A round feedback cable, 7 mm thick, comes up out of a motor's plastic cover. The opening must be sealed to IP55 and the cable held.

The cover has a well for this part: 18 × 11 mm at its mouth with corners of 2.5, narrowing by 1° a side to a floor 8.8 mm down. In the middle of the floor is a 9 mm hole through a wall 2.5 thick. Take the floor as datum.

Inside the cover a cable tie, 2.5 wide, will clamp this part to the cable. The tie's head is to bear on the wall, so that a 50 N pull ends there and not at the plug. The part goes in from outside by hand, and must stay in before the tie is fitted. Oil mist and about 80 °C are normal. We build 30,000 motors a year.

Oil, and a part that must squeeze through its own hole, point to moulded nitrile rubber. The mould parts at the top face, and the barb strips out.

The block copies the well, 18 × 11 with the same 1° taper, so it beds on the walls as it is pushed home. The seal itself is in two fits of 0.3: a 9.3 mm neck in the 9 mm hole, and a 6.7 mm bore on the 7 mm cable.

Under the wall a barb 10.6 mm across snaps out and holds the part until the tie is on. The neck is 2.58 long, which leaves 0.08 of play for the 2.5 wall.

Below the barb a 9 mm tail runs on, 7 mm in all from the underside of the wall. It gives the 2.5 mm strap a soft seat that it can draw down onto the cable. The strap then backs the barb, so the barb cannot fold and pull out.

The model, in FreeCAD:

```python
"""Cable grommet. Fills the well of the cable boss and snaps under the cover's wall; z = 0 lies on the well's floor."""

import math
import FreeCAD as App
import Part
from FreeCAD import Vector

SQUARE = 80
MOULD_DRAFT = 1
SLIP = 0.04
SQUEEZE = 0.3  # by which a rubber seal is larger than its hole, and its bore smaller than its lead
PILOT_CHAMFER = 0.3
COVER_AT = 103
COVER_WALL = 2.5
COVER_PROUD = 0.6
COVER_DRAFT = 0.7
BOSS_TOP = 49
CABLE_AT = 133
CABLE_D = 7
WELL, WELL_R, WELL_HOLE, BARB = (18, 11), 2.5, 9, 0.8
GROMMET_TAIL = 7
BARB_L = 1


def tan(degrees):
    return math.tan(math.radians(degrees))


def half_section(points):
    """The (radius, z) outline of a round piece."""
    corners = [Vector(r, 0, z) for r, z in points]
    return Part.Face(Part.makePolygon(corners + corners[:1]))


def rounded_rectangle(inset, z):
    """The well's outline at height z, moved inwards by inset."""
    x, y = WELL[0] / 2 - WELL_R, WELL[1] / 2 - WELL_R
    arcs = []
    for i, (cx, cy) in enumerate([(x, y), (-x, y), (-x, -y), (x, -y)]):
        circle = Part.Circle(Vector(cx, cy, z), Vector(0, 0, 1), WELL_R - inset)
        arcs.append(Part.ArcOfCircle(circle, i * math.pi / 2, (i + 1) * math.pi / 2))
    edges = []
    for arc, following in zip(arcs, arcs[1:] + arcs[:1]):
        edges.append(arc.toShape())
        edges.append(Part.LineSegment(arc.EndPoint, following.StartPoint).toShape())
    return Part.Wire(edges)


CABLE_Z = CABLE_AT - COVER_AT
WELL_FLOOR = SQUARE / 2 + COVER_PROUD - CABLE_Z * tan(COVER_DRAFT)

neck, tail, under = (WELL_HOLE + SQUEEZE) / 2, WELL_HOLE / 2, -COVER_WALL - 2 * SLIP
height = BOSS_TOP - WELL_FLOOR
grommet = Part.makeLoft([rounded_rectangle(height * tan(MOULD_DRAFT), 0), rounded_rectangle(0, height)], True, True)

# Sealing neck, barb, and the tail for the cable tie
barb = [(tail + BARB, under), (tail + BARB, under - PILOT_CHAMFER), (tail, under - BARB_L)]
section = half_section([(0, 0), (neck, 0), (neck, under), *barb, (tail, under - GROMMET_TAIL), (0, under - GROMMET_TAIL)])
grommet = grommet.fuse(section.revolve(Vector(0, 0, 0), Vector(0, 0, 1), 360)).removeSplitter()

bottom = under - GROMMET_TAIL
grommet = grommet.cut(Part.makeCylinder((CABLE_D - SQUEEZE) / 2, height - bottom + 2, Vector(0, 0, bottom - 1)))

result = grommet
Part.show(result)
```
